A thumb presses this button for every fill and dispense on a laboratory pipette, and it also passes the turning of a volume wheel to an encoder. Measure down from the end of the encoder's shaft, which is 6 mm across with a flat that leaves 4.5 mm, and which moves 0.5 mm when pressed with 5 N. The wheel surrounds the button with a 16.4 mm bore and ends 1.8 mm down. Three ribs in that bore, 120° apart and 2 mm wide, reach in to a radius of 7.2 mm, their tops 3.2 mm down. A fixed nut, 13.2 mm across, lies 5.8 mm down. The detent takes 12 N mm. The button is wiped with ethanol; 12,000 are needed a year.

The button has to turn with the wheel yet slide in it, so I choose acetal, moulded as a cap 16 mm across with 0.2 mm of room all round. Its slightly domed top stands 3 mm above the wheel, where the thumb finds it, and its edge is rounded by 0.8 mm.

A boss inside grips the shaft over 3 mm. Its D-shaped hole is 0.1 mm under the shaft's diameter, so a push fits it and no screw is needed. Three notches in the skirt, 2.25 mm wide, take the wheel's ribs. They are 2.6 mm high: the ribs fill 1.6 mm at rest and 2.1 mm when pressed, so they never bottom.

The skirt ends 4.8 mm below the shaft's end, so at full press it is still 0.5 mm above the top of the nut. Its wall is 1.2 mm, close to the crown, which the dome thins from 1.2 mm in the middle to 0.9 mm near the skirt.

CAD program (build123d, mm):

```python
"""Button. Z points up from the skirt's lower end, 4.8 mm below the end of the encoder's shaft.

BUTTON_Z, BUTTON_TOP and ENCODER_Z are heights in the whole pipette; only their differences count here.
"""

from build123d import *

UP = (0, 0, 1)
DOWN = (0, 0, -1)
ON_FLOOR = (Align.CENTER, Align.CENTER, Align.MIN)
BUTTON_D, BUTTON_Z, BUTTON_TOP, CLICK = 16, 249, 255, 0.5
RIB_W, RIB_GRIP = 2, 1.6
ENCODER_Z = 238.8
ENCODER_SHAFT = 6
ENCODER_FLAT = 4.5
ENCODER_L = 15


def rod(d, length, at=(0, 0, 0), way=UP):
    return Solid.make_cylinder(d / 2, length, Plane(at, z_dir=way))


def box(xs, ys, zs):
    return Solid.make_box(*(abs(b - a) for a, b in (xs, ys, zs)), Plane((min(xs), min(ys), min(zs))))


def d_shaft(d, flat, length, z):
    """A shaft with its flat toward +y."""
    return rod(d, length, (0, 0, z)) - box((-d, d), (flat - d / 2, d), (z - 1, z + length + 1))


r, h, ceiling = BUTTON_D / 2, BUTTON_TOP - BUTTON_Z, ENCODER_Z + ENCODER_L - BUTTON_Z
with BuildPart() as button:
    with BuildSketch(Plane.XZ):
        with BuildLine():
            Polyline((0, h), (0, ceiling), (r - 2.3, ceiling), (r - 1.3, ceiling - 1), (r - 1.2, 0), (r, 0), (r - 0.1, h - 0.5))
            TangentArc((0, h), (r - 0.1, h - 0.5), tangent=(1, 0))
        make_face()
    revolve(axis=Axis.Z)
    fillet(button.edges().filter_by(GeomType.CIRCLE).filter_by_position(Axis.Z, h - 0.51, h - 0.49), 0.8)
    add(rod(ENCODER_SHAFT + 2.2, 3, (0, 0, ceiling), DOWN))
    add(d_shaft(ENCODER_SHAFT - 0.1, ENCODER_FLAT - 0.08, 3, ceiling - 3), mode=Mode.SUBTRACT)
    with PolarLocations(r, 3, 60):  # notches for the wheel's ribs
        Box(4, RIB_W + 0.25, RIB_GRIP + 2 * CLICK, align=ON_FLOOR, mode=Mode.SUBTRACT)

result = button.part
```
